A finger wheel sets the depth of cut on a hand plane by running along a fixed thread. That fixed thread is the part wanted, 20,000 a year.

Measure from the face of the boss it stands in:

- The boss is iron, tapped M6 x 1 left-hand, 9 mm deep in a 10.5 mm hole.
- The wheel has the same thread over a length of 18.8 mm. The near end of its thread travels between 2.2 and 9.2 mm from the boss.
- At its innermost the wheel's outer face is 24.5 mm from the boss. Nothing may stand out past it.
- The wheel pushes along the thread with 108 N. A strong hand puts 0.6 N·m on the wheel, and the part must not turn with it.
- It is fitted from the rear, through the wheel, with the workshop's usual flat screwdriver for M6 slotted screws.

Both ends need the same M6 left-hand thread, so one thread runs from end to end. The part is then plain cold-heading steel wire, cut off and rolled, with no shoulder to form.

It is 29 mm long: 7 mm in the boss and 22 mm out. At the wheel's outermost setting 22 - 9.2 = 12.8 mm of thread is still engaged. At its innermost the end stays 2.5 mm inside the wheel's face.

The load is small: 108 N on about 20 mm2 is 5 MPa. Turning is the greater risk, since the wheel's friction could unscrew the stud. It is therefore fixed with thread-locking compound. A slot 1.6 mm wide and deep in the outer end takes the M6 screwdriver. Chamfered ends start the thread in boss and wheel.

The model, in OpenSCAD:

```openscad
// Depth stud.

$fn = 96;

M6 = 6;
SLOT_W = 1.6;  // as in ISO 1207 M6, so that one screwdriver fits
SLOT_DEPTH = 1.6;
STUD_IN = 7;  // M6 x 1 left-hand, driven 7 mm into the boss, with thread-locking compound in the hole
STUD_OUT = 22;
CHAMFER = 0.5;
eps = 0.01;

module stud() {
    r = M6 / 2;
    rotate_extrude()
        polygon([
            [0, -STUD_IN],
            [r - CHAMFER, -STUD_IN],
            [r, -STUD_IN + CHAMFER],
            [r, STUD_OUT - CHAMFER],
            [r - CHAMFER, STUD_OUT],
            [0, STUD_OUT]
        ]);
}

module slot() {
    translate([-10, -SLOT_W / 2, STUD_OUT - SLOT_DEPTH])
        cube([20, SLOT_W, SLOT_DEPTH + eps]);
}

difference() {
    stud();
    slot();
}
```
